This arm presses one toothed wheel against the filament. X, Y start at the motor axis, Y along the filament; Z at the housing's front face, toward the motor.

It swings in a bush of 4 mm bore, Z 0 to 6, at (9.2, 12.9). The wheel's M3 shoulder screw seats at Z −0.25, (7.3, 5.35), and needs 3.5 mm of thread. There the arm must stop against a housing flat at X 4.93, Z 0 to 2.

Loads on the wheel at Z −7.1: 70 N along X, 25 N along Y. A 4.5 mm coil spring pushes toward −X at (6.2, −2), Z 3.9, with 28 to 48 N. A hardened cam, Z 6.5 to 8.5, pushes the arm near (−0.5, −12.8) to swing it 6.4°.

Between Z 6.4 and 8.6 the arm has a recess, with a groove down to Z 5.7 from the wheel's axle to the bush. In the recess the motor's 7 mm pinion turns at (0, 0), the other wheel's 6.8 mm axle flange stands at (−7.6, 5.35) and the cam's 4 mm hub at (8, −11). 300,000 a year.

Four loads at four heights ask for a stiff piece with a post, a journal and a lug on one blade. At this volume that is metal injection moulding, in 420 stainless steel. It stays as sintered, so the milled journal keeps its size and the hard cam runs on an unlike face.

The blade is 1.6 mm thick, with 0.4 mm to the floor because it tips under the pinch, and 0.2 mm to the rear. A 3.97 mm journal fills almost the whole length of the bush, and a rib ties it to the post to keep the wheel upright.

The post tapers from 4.8 to 4.7 mm. At the end of its thread, 74 N × 11.9 mm gives about 100 MPa. The spring's lug is 1.8 mm thick and sees 57 MPa at 48 N.

A hooked tail with a 2.4 mm round toe meets the cam. The inner edge passes the motor's pinion with about 0.25 mm to spare.

The model, in FreeCAD:

```python
"""Spring arm. stock: what is milled off the journal of the moulded piece, whose hole is not yet tapped."""

import FreeCAD as App
import Part
from FreeCAD import Vector
from math import cos, radians, sin, sqrt, tan


def polar(radius, angle):
    return radius * cos(radians(angle)), radius * sin(radians(angle))


MODULE = 0.5
GEAR_TEETH = 30
PINION_TEETH = 12
PINION_CENTRES = 10.7
REDUCTION = polar(MODULE * (GEAR_TEETH + PINION_TEETH) / 2, 210)
WHEEL_X, CLOSING = 7.6, 0.3  # hard filament holds each wheel at WHEEL_X; empty or on TPU, the moving one closes onto its stop
WHEEL_Y = REDUCTION[1] + sqrt(PINION_CENTRES**2 - (WHEEL_X + REDUCTION[0]) ** 2)
MOVING = (WHEEL_X - CLOSING, WHEEL_Y)
FLOOR = 6.4
WEB = 1.4
END_FLOAT = 0.3
WHEEL_Z = -0.4
AXLE_Z = WHEEL_Z + END_FLOAT / 2  # the axle screws seat here; each wheel is drawn in the middle of its float
THREAD_D = 3
TAP_DRILL = 2.5
TAP_DEPTH = 5
ARM = [(-8.9, 11.2, 0.4), (-9, 12.5, 0.6), (-0.6, 15, 21), (9.9, 12.2, 1), (10.7, 0, 6), (7.2, -5.6, 1.5), (1.3, -4.8, 1.9),
       (1.9, -8, 1), (3, -8.9, 1), (2.9, -13, 1.8), (-0.2, -13.95, 0), (-0.5, -11.6, 0), (0.9, -11.6, 0.6), (0.9, -8.9, 0.8),
       (-0.3, -7.9, 0.8), (-1, -4, 2), (3.1, -3.4, 2.6), (3.8, -0.3, 6), (3.7, 5.6, 4), (1.5, 8.7, 1), (-1.6, 8.7, 2),
       (-4.6, 10.7, 4)]
TOE, TOE_D = (-0.5, -12.8), 2.4  # the round end of the tail, which the cam pushes
ARM_Z, ARM_T = FLOOR + 0.4, 1.6  # the blade runs clear of the floor as it leans under the pinch
ARM_PIVOT = (9.2, 12.9)
PIVOT_BUSH, JOURNAL_PLAY = (4, 7, 6), 0.03  # sintered bush ISO 2795: bore, outside, length
POST_D, POST_TAPER, ARM_RIB_W, ARM_RIB_Z = 4.8, 0.05, 4.2, PIVOT_BUSH[2] + 0.1
SPRING_D = 4.5
SPRING_AT, SPRING_Z, SPRING_LUG = (6.2, -2), (WEB + FLOOR) / 2, (1.8, SPRING_D)


def rounded(z, corners):
    """Draws a closed outline through the corners (x, y, radius)."""
    points = [Vector(x, y, z) for x, y, _ in corners]
    edges = []
    for i, (_, _, radius) in enumerate(corners):
        corner = points[i]
        back = (points[i - 1] - corner).normalize()
        ahead = (points[(i + 1) % len(points)] - corner).normalize()
        half = back.getAngle(ahead) / 2
        start = corner + back * (radius / tan(half))
        if i:
            edges.append(Part.LineSegment(end, start).toShape())
        else:
            first = start
        end = corner + ahead * (radius / tan(half))
        middle = corner + (back + ahead).normalize() * (radius / sin(half) - radius)
        if radius:
            edges.append(Part.Arc(start, middle, end).toShape())
    edges.append(Part.LineSegment(end, first).toShape())
    return Part.Face(Part.Wire(edges))


def chamfer_bottom(shape, size):
    bottom = min(shape.Faces, key=lambda face: face.CenterOfMass.z)
    return shape.makeChamfer(size, bottom.Edges)


stock = 0

blade = rounded(ARM_Z, ARM).extrude(Vector(0, 0, ARM_T))
toe = Part.makeCylinder(TOE_D / 2, ARM_T, Vector(*TOE, ARM_Z))

# a rib from post to pivot keeps the wheel upright
rib_start, rib_end = Vector(*MOVING, ARM_RIB_Z), Vector(*ARM_PIVOT, ARM_RIB_Z)
along = (rib_end - rib_start).normalize() * (ARM_RIB_W / 2)
side = Vector(-along.y, along.x, 0)
rib_outline = Part.Wire([
    Part.LineSegment(rib_start - side, rib_end - side).toShape(),
    Part.Arc(rib_end - side, rib_end + along, rib_end + side).toShape(),
    Part.LineSegment(rib_end + side, rib_start + side).toShape(),
    Part.Arc(rib_start + side, rib_start - along, rib_start - side).toShape(),
])
rib = Part.Face(rib_outline).extrude(Vector(0, 0, ARM_Z + ARM_T - ARM_RIB_Z))

# seat of the pinch spring, with a lead-in; it has its nominal size at SPRING_Z
lug_z = SPRING_Z - SPRING_D / 2
r_top = 0.3 + (ARM_Z - SPRING_Z) * tan(radians(0.5))
r_tip = 0.3 - (SPRING_Z - lug_z) * tan(radians(0.5))
core_x, core_y = SPRING_LUG[0] / 2 - 0.3, SPRING_LUG[1] / 2 - 0.3  # centres of the corner cones
lug_along_x = Part.Face(Part.makePolygon([
    Vector(-core_x - r_tip, -core_y, lug_z),
    Vector(core_x + r_tip, -core_y, lug_z),
    Vector(core_x + r_top, -core_y, ARM_Z),
    Vector(-core_x - r_top, -core_y, ARM_Z),
    Vector(-core_x - r_tip, -core_y, lug_z),
])).extrude(Vector(0, 2 * core_y, 0))
lug_along_y = Part.Face(Part.makePolygon([
    Vector(-core_x, -core_y - r_tip, lug_z),
    Vector(-core_x, core_y + r_tip, lug_z),
    Vector(-core_x, core_y + r_top, ARM_Z),
    Vector(-core_x, -core_y - r_top, ARM_Z),
    Vector(-core_x, -core_y - r_tip, lug_z),
])).extrude(Vector(2 * core_x, 0, 0))
quarter = Part.makeCone(r_tip, r_top, ARM_Z - lug_z, Vector(0, 0, 0), Vector(0, 0, 1), 90)
lug_corners = [
    quarter.rotated(Vector(0, 0, 0), Vector(0, 0, 1), angle).translated(Vector(x, y, lug_z))
    for angle, x, y in [(0, core_x, core_y), (90, -core_x, core_y), (180, -core_x, -core_y), (270, core_x, -core_y)]
]
lug = lug_along_x.multiFuse([lug_along_y] + lug_corners).removeSplitter()
lug = chamfer_bottom(lug, 0.25).translated(Vector(SPRING_AT[0] - SPRING_LUG[0] / 2, SPRING_AT[1], 0))

journal = Part.makeCylinder(
    (PIVOT_BUSH[0] - JOURNAL_PLAY) / 2 + stock, PIVOT_BUSH[2], Vector(*ARM_PIVOT, ARM_RIB_Z - PIVOT_BUSH[2])
)
journal = chamfer_bottom(journal, 0.15 + stock)

# post of the moving wheel
axle = Vector(*MOVING, AXLE_Z)
post = Part.makeCone(POST_D / 2 - POST_TAPER, POST_D / 2, ARM_Z - AXLE_Z, axle)
thread = Part.makeCylinder((TAP_DRILL if stock else THREAD_D) / 2, TAP_DEPTH, axle)
drill = Part.makeCylinder(TAP_DRILL / 2, TAP_DEPTH + 1, axle)

result = blade.multiFuse([toe, rib, lug, journal, post]).cut(thread).cut(drill).removeSplitter()
Part.show(result)
```
